Three of these carry a motor's phase currents, about 800 A rms each in bursts, from the winding to the inverter. Measured from the winding head, where the lead is welded on, it passes a rubber seal with a slot of 12.6 x 2.4 mm between 141 and 148 mm, and at 160.7 mm an M6 bolt clamps it flat against the inverter's copper bar, whose tip begins at 150.7 mm. The inverter is lowered on blind, along the lead, so the two tips must find each other; 900,000 are needed a year.

The seal's slot sets the section: a copper strip of 14 x 3 mm squeezes the rubber by 0.3 mm on each face and 0.7 on each edge. Over a length of 170.7 mm its resistance is 0.0175 x 0.1707 / 42 = 71 micro-ohm, so 800 A makes about 45 W, which a burst allows.

The lead is straight and flat, so it is pierced and blanked from strip with no bending. The bolt hole is a slot of 6.6 x 9 mm along the lead, which takes up 1.5 mm either way between motor and inverter. The end runs 10 mm past the bolt and gives a 20 mm overlap with the bar.

On the mating face the tip is bevelled, 2 mm deep over 4 mm, so that it slides past the bar's tip. The corners are rounded to 1.5 mm and the edges tumbled, because the end has to pass through the rubber without cutting it.

The part in FreeCAD (millimetres):

```python
"""Phase lead."""

import FreeCAD as App
import Part
from FreeCAD import Vector

STACK_Z, PLATE, PLATES = -208, 0.35, 378
STACK_END = STACK_Z + PLATE * PLATES
OVERHANG = 32
PHASE_Z = 117
BAR_T = 3
BUS_W = 14
LEAD_Z, LEAD_END = STACK_END + OVERHANG, PHASE_Z + 10
LEAD_SLOT = (9, 6.6)
TIP_BEVEL = (4, 2)  # long, deep: lead and bar find each other as the inverter goes on

length = LEAD_END - LEAD_Z

slot_y = PHASE_Z - LEAD_Z
r = LEAD_SLOT[1] / 2
y0 = slot_y - (LEAD_SLOT[0] / 2 - r)
y1 = slot_y + (LEAD_SLOT[0] / 2 - r)
slot_wire = Part.Wire([
    Part.LineSegment(Vector(r, y0, 0), Vector(r, y1, 0)).toShape(),
    Part.Arc(Vector(r, y1, 0), Vector(0, y1 + r, 0), Vector(-r, y1, 0)).toShape(),
    Part.LineSegment(Vector(-r, y1, 0), Vector(-r, y0, 0)).toShape(),
    Part.Arc(Vector(-r, y0, 0), Vector(0, y0 - r, 0), Vector(r, y0, 0)).toShape(),
])
slot = Part.Face(slot_wire).extrude(Vector(0, 0, BAR_T))

bevel_wire = Part.makePolygon([
    Vector(-BUS_W, length - TIP_BEVEL[0], BAR_T),
    Vector(-BUS_W, length, BAR_T - TIP_BEVEL[1]),
    Vector(-BUS_W, length, BAR_T),
    Vector(-BUS_W, length - TIP_BEVEL[0], BAR_T),
])
bevel = Part.Face(bevel_wire).extrude(Vector(2 * BUS_W, 0, 0))

lead = Part.makeBox(BUS_W, length, BAR_T, Vector(-BUS_W / 2, 0, 0))
corners = [e for e in lead.Edges if abs(e.tangentAt(e.FirstParameter).z) > 0.99]
lead = lead.makeFillet(1.5, corners)
lead = lead.cut(slot).cut(bevel)

result = lead
Part.show(result)
```
